When the wearer of an exoskeleton leans forward, the right ankle's stop carries 56 Nm into the shoe, once every step. The part wanted here makes that connection.

Datum: ankle axis; x forward, y up, z outward from the body's middle.
- Foot bracket: flat inner face at z = 148.8, M6 threads 14 mm deep at (±13, −22). Round the ankle axis a 24 mm boss stands out from that face to z = 146.5, so whatever lies on the face must stay below y = −12.
- Shoe: size 45, its centreline at z = 109. The sole fills y = −52 to −34, above a 4 mm tread, and must keep at least 10 mm of foam under the foot.
- The foot bears from about x = 5 at the heel to x = 162 at the ball.
- The shoe's upper goes on from above, past whatever stands beside the foot, so nothing may stick out toward the foot there.
- It gets wet and walked on.
- Quantity: 60 a year.

The 56 Nm becomes a pair of forces 157 mm apart, 357 N each. It has to run under the foot and then up beside it, so one bent plate does the job without a joint at the corner.

The sole leaves little height, so I use 6 mm of 42CrMo4, which keeps 12 mm of foam over the flat blade. The bend does not: it starts 15.8 mm outward of the shoe's centreline and rises into the sole, so under the heel's outer edge, 30 mm out, the sole alone has only 5 mm of foam where 10 mm is needed. The shoe's 3 mm insole doesn't help there, since it ends 24 mm out. I therefore ask the shoe's designer to replace it, in both shoes, with a 6 mm foam insole that reaches this edge, which brings the foam to 5 + 6 = 11 mm. The blade tapers toward the toe as the moment falls. At x = 50 it is 26 mm wide and carries 357 × 0.112 = 40 Nm, which is 256 MPa. At 4 mm thickness it would be 577 MPa.

The blade runs through a 32 mm blend into a tab 46 mm wide, so the width does not change sharply near the bend. The inner bend radius is 18 mm, three times the thickness. The plate is cut by laser, folded and drilled while soft, then hardened and powder-coated. Two countersunk M6 screws, 26 mm apart, take 56 / 0.026 = 2,150 N each, and their heads lie flush for the shoe.

CAD program (CadQuery, mm):

```python
"""Foot plate R."""

import math
import cadquery as cq

ANKLE_HIGH = 56
CLEAR = {3: 3.4, 4: 4.5, 5: 5.5, 6: 6.6}
SUNK_HEAD = {3: 6.72, 4: 8.96, 5: 11.2, 6: 13.44}  # ISO 10642


def grid(xs, ys):
    return [(x, y) for x in xs for y in ys]


def pair(half):
    return -half, half


ANKLE_Z = (148.8, 164.8)
FOOT_BEND, FOOT_K = 18, 0.43  # inner radius of the foot plate's bend, and the depth of its neutral layer as a share of the thickness
STIRRUP_SCREWS, FOOT_THICK, TREAD_THICK, TAB_X, TAB_TOP, TAB_ROUND = grid(pair(13), (-22,)), 6, 4, (-22, 24), -13, 8
STIRRUP_D = 6
SHOE_Z = 109
FOOT_PLATE = [(TAB_X[0], 98, 22), (46, 91, 60), (172, SHOE_Z - 4, 3), (172, SHOE_Z + 4, 3), (TAB_X[1], 118, 32)]


def rounded(corners):
    """A polygon whose corners (x, y, radius) are rounded."""
    outline = cq.Wire.makePolygon([cq.Vector(x, y, 0) for x, y, _ in corners], close=True)
    sketch = cq.Sketch().face(outline)
    for x, y, radius in corners:
        if radius:
            sketch = sketch.vertices(cq.NearestToPointSelector((x, y, 0))).fillet(radius).reset()
    return sketch


def countersinks(points, d, face, end):
    """Clearance holes for ISO 10642 screws, from the face that takes the head."""
    head, shank = SUNK_HEAD[d] / 2, CLEAR[d] / 2
    screw = (
        cq.Workplane("XZ")
        .polyline([(0, face - 1), (head, face - 1), (head, face), (shank, face + head - shank), (shank, end), (0, end)])
        .close()
        .revolve(360, (0, 0, 0), (0, 1, 0))
    )
    return [screw.translate((x, y, 0)) for x, y in points]


FOOT_LOW = TREAD_THICK - ANKLE_HIGH
TAB_BEND, KNUCKLE = ANKLE_Z[0] - FOOT_BEND - FOOT_THICK, FOOT_LOW + FOOT_BEND + FOOT_THICK
BEND_LONG = math.pi / 2 * (FOOT_BEND + FOOT_K * FOOT_THICK)


def foot_plate_blank():
    """The plate before its tab is bent up."""
    tip = TAB_BEND + BEND_LONG + TAB_TOP - KNUCKLE
    outline = rounded([*[(x, tip, TAB_ROUND) for x in reversed(TAB_X)], *FOOT_PLATE])
    return cq.Workplane("XZ").workplane(offset=-FOOT_LOW - FOOT_THICK).placeSketch(outline).extrude(FOOT_THICK)


def past_bend(angle=0):
    """The part of the blank's plane that is bent up further than an angle."""
    return (
        cq.Workplane("XY")
        .box(400, 200, 200, centered=(True, True, False))
        .translate((0, 0, TAB_BEND + BEND_LONG * angle / 90))
    )


def tab_front(angle=0):
    return foot_plate_blank().intersect(past_bend(angle)).val().BoundingBox().xmax


def bend_section(angle):
    """The bend's cross-section at an angle, with some excess inside, outside and behind."""
    back, front = TAB_X[0] - 1, tab_front(angle)
    inner, outer = FOOT_BEND - 1, FOOT_BEND + FOOT_THICK + 1
    c, s = math.cos(math.radians(angle)), math.sin(math.radians(angle))
    return cq.Wire.makePolygon(
        [
            cq.Vector(x, KNUCKLE - r * c, TAB_BEND + r * s)
            for x, r in ((back, outer), (front, outer), (front, inner), (back, inner))
        ],
        close=True,
    )


def make_foot_plate_r():
    inside, outside, face = FOOT_BEND, FOOT_BEND + FOOT_THICK, ANKLE_Z[0] - FOOT_THICK
    ring = (
        cq.Workplane("YZ", origin=(TAB_X[0], KNUCKLE, TAB_BEND))
        .circle(outside)
        .circle(inside)
        .extrude(tab_front() + 1 - TAB_X[0])
    )
    bend = cq.Workplane(obj=cq.Solid.makeLoft([bend_section(angle) for angle in range(0, 91, 15)])).intersect(ring)
    tab = (
        cq.Workplane("XY", origin=(0, 0, face))
        .placeSketch(
            rounded([(TAB_X[0], KNUCKLE, 0), (TAB_X[1], KNUCKLE, 0), (TAB_X[1], TAB_TOP, TAB_ROUND), (TAB_X[0], TAB_TOP, TAB_ROUND)])
        )
        .extrude(FOOT_THICK)
    )
    plate = bend.union(foot_plate_blank().cut(past_bend())).union(tab)
    for screw in countersinks(STIRRUP_SCREWS, STIRRUP_D, face, ANKLE_Z[0]):
        plate = plate.cut(screw)
    return plate


result = make_foot_plate_r()
```
